- A thumb pushes this lever backward to open a sprung slide finger. The spring resists with up to 45 N mm; the thumb should need 5 N at most.
- Datum: pivot axis, z = 0 at the bracket's top face, x right, y back.
- Pivot: shoulder at z = 0.05, then a 2.57 mm square, 1 mm high, flats along x and y. A 6 mm round nut clamps down on the lever.
- Motion: shut, the lever points left and 20 degrees forward; it swings back 52 degrees.
- Stop: a lug 1.2 mm high on the bracket, with a convex face of 3 mm radius about x = -3.3, y = 6.1. It ends at x = -3.8 and keeps 4.2 mm from the axis. The lever must meet it at 52 degrees and survive 30 N from the thumb there.
- Keep clear of a knob that, at the lever's height, begins 9.8 mm behind the axis, and of the X arm, along which the bracket travels: its front face is 8.6 mm behind the axis and rises to z = 0.7. Stay within 25 mm to the left.
- Wiped with 70% ethanol; 1,500 a year.

The force limit asks for at least 45/5 = 9 mm of leverage. The arm is 16 mm long and the thumb acts at about 13.9 mm, so it needs 3.2 N. Open, the tip reaches 8.0 mm behind the axis, so it still passes in front of the knob, and clears the X arm by 0.6 mm.

It is a flat piece, laser-cut from 1.2 mm steel sheet, tumbled and nickel-plated against wiping. The thickness exceeds the 1 mm square on the pivot, so the nut clamps the lever firmly. The laser leaves a 2.6 mm round hole, which is broached square, turned 20 degrees to the arm to give the shut position.

The hub is 7.8 mm across, which passes the lug with 0.3 mm to spare. The 4.3 mm arm runs level with the hub's front edge, leaving a hollow behind. Its 3 mm radius matches the lug, so the two meet on a face and not on a corner.

Forced with 30 N, the arm bends over the 9 mm from lug to thumb: 270 N mm on 1.2 x 4.3²/6 = 3.7 mm³, or at most 73 MPa. S355 bears that easily.

CAD program (OpenSCAD, mm):

```openscad
// Thumb lever, drawn with its arm along +x and its underside at z = 0.
// Shut, it is turned by LEVER_ANGLE about the pivot axis and lies on the shoulder at z = 0.05.

$fn = 96;

FINGER_T = 1.2;
SQUARE = 2.6;
LEVER_L = 16;
LEVER_W = 4.3;
LEVER_HUB = 3.9;
LEVER_BLEND = 3;
LEVER_ANGLE = 200;

module lever_outline() {
    // The blend fills the inner corner between the hub and the arm.
    offset(r = -LEVER_BLEND) offset(delta = LEVER_BLEND)
        union() {
            circle(LEVER_HUB);
            translate([0, LEVER_HUB - LEVER_W])
                square([LEVER_L - LEVER_W / 2, LEVER_W]);
            translate([LEVER_L - LEVER_W / 2, LEVER_HUB - LEVER_W / 2])
                circle(LEVER_W / 2);
        }
}

module lever() {
    linear_extrude(FINGER_T)
        difference() {
            lever_outline();
            rotate(-LEVER_ANGLE) square(SQUARE, center = true);
        }
}

lever();
```
